- The face to which customers bolt their grippers, on the turning output of a robot's last gear.
- Tool side: ISO 9409-1-50-4-M6. That is 63 mm across, a 31.5 mm recess 6.2 mm deep, four M6 on a 50 mm circle, and a 6 mm pin hole on the same circle.
- Gear output: 30 mm across, its face 13.5 mm behind the tool face. It has six M4 threads on a 21 mm circle, and a 3 mm dowel hole, 4 mm deep, at 12.5 mm radius, midway between two of the threads and in line with the pin hole.
- The gear's fixed case, 41 mm across, ends 15.5 mm behind the tool face and must not be touched. Nor must its square flange, which is 55 mm wide and ends 17 mm behind the tool face.
- Loads: 25 N m of torque; 8 kg with its centre 100 mm ahead of the tool face.
- Tools are changed often. The zero position must be visible from the side.
- 150 a year, indoors.

Customers will screw tools on and off here for years, so the threads decide the material. C45 outlasts aluminium, and the piece is small enough to afford the weight. It is turned, drilled and blackened.

The disc is 10 mm thick, all of it thread for the M6 screws. The threads are open behind, and a screw that reaches more than 17 mm in strikes the gear's fixed flange, so a tool's screws must end within the disc. Behind it a 40 mm spigot reaches back to the gear and stops 0.5 mm short of the fixed case. A 30 mm seat, 1.5 mm deep, centres the flange on the output.

Between that seat and the tool's recess lies a 7.3 mm web. The six M4 heads are sunk 4.2 mm into it, so a tool's boss can sit on the recess floor, and 3.1 mm stays under each head. At about 4 kN a screw and a friction of 0.15, they hold 6 × 4000 × 0.15 × 0.0105 = 38 N m, above the 25. A pressed 3 mm dowel fixes the angle.

A 1 mm notch in the rim beside the pin hole marks zero, and a 4 mm one lies opposite.

The part in OpenSCAD (millimetres):

```openscad
// Tool flange. ISO 9409-1-50-4-M6, with the zero mark beside the pin hole.
//
// z points toward the tool, and the tool face lies at z = 115.

$fn = 192;
eps = 0.01;

HAND = 115;
PRESS = 0.04;  // half of it comes off the hole for the pressed dowel
LEAD = 0.5;  // lead-in chamfers
CLEAR = 4.5;  // M4
COUNTERBORE = 8;  // M4

MARK_DEPTH = 1;  // of the zero notch
TOOL_DOWEL = 3;
WAIST_D = 41;
WAIST_END = 99.5;
ROLL_OUTPUT = 30;
ROLL_FACE = 101.5;
ROLL_OUT_PCD = 21;
TOOL_DOWEL_AT = [12.5, 0];
// ISO 9409-1-50-4-M6
TOOL_D = 63;
TOOL_THICK = 10;
TOOL_RECESS = 31.5;
TOOL_RECESS_DEPTH = 6.2;
TOOL_PCD = 50;
TOOL_SCREW = 6;
TOOL_PIN = 6;
TOOL_BORE = 10;

TOOL_BACK = HAND - TOOL_THICK;
TOOL_START = WAIST_END + 0.5;
TOOL_FLOOR = HAND - TOOL_RECESS_DEPTH;
TOOL_HEADS = 4.2;
TOOL_MARKS = [[-1, 4], [1, MARK_DEPTH]];  // the x side of each notch, and its depth

// Evenly spaced places on a bolt circle.
module circle_of(pcd, count, start = 0) {
    for (k = [0 : count - 1])
        rotate([0, 0, start + 360 * k / count])
            translate([pcd / 2, 0, 0])
                children();
}

// A round cutter that goes down from z = top to z = bottom.
module hole(d, top, bottom) {
    translate([0, 0, bottom])
        cylinder(d = d, h = top - bottom + eps);
}

// The turned shape; all outer edges are broken.
module turned_flange() {
    waist = (WAIST_D - 1) / 2;
    rim = TOOL_D / 2;
    output = ROLL_OUTPUT / 2;
    bore = TOOL_BORE / 2;
    recess = TOOL_RECESS / 2;

    rotate_extrude()
        polygon([
            // outside
            [waist - LEAD, TOOL_START],
            [waist, TOOL_START + LEAD],
            [waist, TOOL_BACK],
            [rim - LEAD, TOOL_BACK],
            [rim, TOOL_BACK + LEAD],
            [rim, HAND - LEAD],
            [rim - LEAD, HAND],
            // inside
            [recess + LEAD, HAND],
            [recess, HAND - LEAD],
            [recess, TOOL_FLOOR],
            [bore + LEAD, TOOL_FLOOR],
            [bore, TOOL_FLOOR - LEAD],
            [bore, ROLL_FACE + LEAD],
            [bore + LEAD, ROLL_FACE],
            [output, ROLL_FACE],
            [output, TOOL_START + LEAD],
            [output + LEAD, TOOL_START]
        ]);
}

module tool_holes() {
    // tool screws
    circle_of(TOOL_PCD, 4, 45)
        hole(TOOL_SCREW, HAND, TOOL_BACK - eps);

    // tool pin
    translate([TOOL_PCD / 2, 0, 0])
        hole(TOOL_PIN, HAND, TOOL_BACK - eps);

    // gear dowel
    translate(TOOL_DOWEL_AT)
        hole(TOOL_DOWEL - PRESS / 2, TOOL_FLOOR, ROLL_FACE - eps);

    // gear screws and their heads
    circle_of(ROLL_OUT_PCD, 6, 30) {
        hole(CLEAR, TOOL_FLOOR, ROLL_FACE - eps);
        hole(COUNTERBORE, TOOL_FLOOR, TOOL_FLOOR - TOOL_HEADS);
    }
}

module tool_marks() {
    translate([0, 0, TOOL_BACK - eps])
        linear_extrude(TOOL_THICK + 2 * eps)
            for (mark = TOOL_MARKS) {
                s = mark[0];
                depth = mark[1];
                translate([s * (TOOL_D / 2 - depth), 0])
                    polygon([[0, 0], [6 * s, -6 * s], [6 * s, 6 * s]]);
            }
}

difference() {
    turned_flange();
    tool_holes();
    tool_marks();
}
```
